The end wall of our grill is only 0.8 mm stainless, too thin an edge for the plastic bushings that carry its rollers. Design a reinforcement to go behind it. It must also stop the bushings turning and give a heater support its fixing points.

Count X from the middle roller's axis and Y from the underside of the grill's end housing, 124 mm below the axes. Seven axes lie in a level row at 38.1 mm pitch. Each PTFE bushing passes through a 31 mm hole in the wall; behind that it has a 29 mm seat, then a snap barb 30.6 mm across. From flange to barb is 2.5 mm. The PTFE swells by 0.8 mm on the diameter. A keyway 3 mm wide runs along the top of each bushing, and the tube inside is 25 mm.

The support has three legs 18 mm wide, at −114.3, 0 and 114.3 mm, with M4 slots 38 mm below the axes. A chain jam pulls an end bushing with 363 N along the row. 6,000 a year.

The bushing leaves 2.5 − 0.8 = 1.7 mm for this piece, so 1.5 mm sheet fits with 0.2 mm to spare. I choose stainless 430, like a plain body sheet: it spot welds to the wall and is soft enough for hardened clinch studs. It is flat, so a laser cuts it complete.

At 363 N the bushing's seat bears on 29 × 1.5 = 43 mm² here, about twice what the wall offers.

The seven holes are 29.8 mm. That leaves the 0.8 mm for swelling and still catches the barb by 0.4 mm a side. A tongue 2.5 mm wide reaches 1.6 mm into each hole from above and keys the bushing; it stays 0.8 mm off the tube.

The plate follows the row as a rounded bar 37.8 mm high, with 8.3 mm between holes. Three 18 mm legs reach down to 4 mm holes for the studs, 38 mm below the axes.

The model, in CadQuery:

```python
"""Bearing plate. X counts from the middle roller's axis, but Y from the underside of the grill's end housing: the roller axes lie at Y = 124."""

import cadquery as cq

PLATE = 1.5
FLANGE_HOLE = 9
ROLLERS = 7
ROLLER_PITCH = 38.1
ROLLER_FIRST = 66
ROLLER_Z = 124
BUSH_SEAT = 29
KEY_W = 2.5
KEY_H = 1.6
BUSH_ROOM = 0.8  # in the holes of wall and bearing plate, for the PTFE to swell by 200 K
BUSH_HOLE = BUSH_SEAT + BUSH_ROOM
ROLLER_Y = [ROLLER_FIRST + ROLLER_PITCH * i for i in range(ROLLERS)]
BANK = ROLLER_Y[-1] - ROLLER_Y[0]
BANK_Y = ROLLER_FIRST + BANK / 2
SUPPORT_LEG = 18
SUPPORT_LOW = 79
SUPPORT_KNEE = 95
SUPPORT_STUDS = [(i * BANK / 2, SUPPORT_KNEE - FLANGE_HOLE) for i in (-1, 0, 1)]

plate = (
    cq.Workplane("XY")
    .pushPoints([(0, ROLLER_Z)])
    .slot2D(BANK + BUSH_HOLE + 8, BUSH_HOLE + 8)
    .extrude(PLATE)
    .pushPoints([(y, (SUPPORT_LOW + ROLLER_Z) / 2) for y, _ in SUPPORT_STUDS])
    .rect(SUPPORT_LEG, ROLLER_Z - SUPPORT_LOW)
    .extrude(PLATE)
    .pushPoints([(y - BANK_Y, ROLLER_Z) for y in ROLLER_Y])
    .circle(BUSH_HOLE / 2)
    .cutThruAll()
    .pushPoints([(y - BANK_Y, ROLLER_Z + BUSH_HOLE / 2) for y in ROLLER_Y])
    .rect(KEY_W, 2 * KEY_H)
    .extrude(PLATE)
    .pushPoints(SUPPORT_STUDS)
    .circle(2)
    .cutThruAll()
)

result = plate
```
